- Fixed part of a small outrunner motor that drives a lifting propeller. It carries the stator and both shaft bearings. Heights are from its mounting face.
- Below: a flat pad. Four M3 screws come up through it on two crossed diameters, 16 and 19 mm, and reach 7 mm above the face.
- Stator: bore 9 mm, stack from 11.5 to 27.5 mm. Its winding comes down to 9 mm, beyond a radius of 6.4 mm, and its leads leave at the bottom.
- Bearings 3 x 7 x 3 mm, at 0 to 3 and 25.5 to 28.5 mm.
- A ring 27.8 mm across spins round the stator; its lower edge is at 8.2 mm. Cooling air has to get in beneath the stator.
- Loads: 9.9 N of lift and 7 N of bearing preload, both pressing the lower bearing upward, and 0.17 N m of reaction on the stator.
- Dry air, 0 to 40 °C. 4,000 a year.

Both bearings must share one axis with the stator, so I turn flange and tube as one piece of 6061-T6, in two chuckings. Milling then adds holes and notches.

The tube is 8.96 mm, which leaves 0.02 mm a side for adhesive in the stator's bore. The reaction is 0.17 N m / 4.48 mm = 38 N over about 450 mm², less than 0.1 MPa. An 11 mm shoulder sets the stack at 11.5 mm.

The bearing seats are 6.99 mm for a light press. Between them the bore narrows to 6 mm, so each bearing stops on its outer ring, and the lower shoulder takes the lift. About 1 mm of wall remains round the upper seat.

The flange is 7.5 mm thick: the screws use 7 mm of thread and stay 2 mm from the winding, while the spinning ring clears the flange by 0.7 mm. Four notches, 7 mm wide, lie between the screws. They let air in, and the leads leave through one.

The model, in CadQuery:

```python
"""Motor base."""

import math
import cadquery as cq

MOTOR_SPACINGS = (16, 19)
MOTOR_HOLES = [(s * d / 2 * math.cos(math.radians(a)), s * d / 2 * math.sin(math.radians(a)))
               for d, a in zip(MOTOR_SPACINGS, (45, 135)) for s in (1, -1)]
BELL_D = 27.8
BASE_H, BASE_BEVEL = 7.5, (1.5, 2.5)
NOTCH_W, NOTCH_R = 7, 10.5
STATOR_SEAT_D, TUBE_D, TUBE_TOP, TUBE_BORE = 11, 8.96, 28.5, 6
BEARING_W = 3
BEARING_SEAT_D = 6.99  # N7 on the outer ring
LOWER_BEARING_Z, UPPER_BEARING_Z = 0, TUBE_TOP - BEARING_W
STACK_Z = 11.5
EDGE = 0.3  # lead-in and edge break


def turned(profile):
    """A solid of revolution about z through points (radius, z)."""
    return cq.Workplane("XZ").polyline(profile).close().revolve(360, (0, 0, 0), (0, 1, 0))


r, seat = BELL_D / 2, BEARING_SEAT_D / 2
base = turned([(seat + EDGE, 0), (r - BASE_BEVEL[0], 0), (r, BASE_BEVEL[1]), (r, BASE_H), (STATOR_SEAT_D / 2, BASE_H), (STATOR_SEAT_D / 2, STACK_Z),
               (TUBE_D / 2, STACK_Z), (TUBE_D / 2, TUBE_TOP - EDGE), (TUBE_D / 2 - EDGE, TUBE_TOP), (seat + EDGE, TUBE_TOP), (seat, TUBE_TOP - EDGE),
               (seat, UPPER_BEARING_Z), (TUBE_BORE / 2, UPPER_BEARING_Z), (TUBE_BORE / 2, LOWER_BEARING_Z + BEARING_W),
               (seat, LOWER_BEARING_Z + BEARING_W), (seat, EDGE)])

# air notches; the leads leave through one
notches = (
    cq.Workplane("XY")
    .polarArray(NOTCH_R + NOTCH_W / 2, 0, 360, 4)
    .slot2D(2 * NOTCH_W, NOTCH_W)
    .extrude(BASE_H)
)
holes = cq.Workplane("XY").pushPoints(MOTOR_HOLES).circle(3 / 2).extrude(BASE_H)

result = base.cut(notches).cut(holes)
```
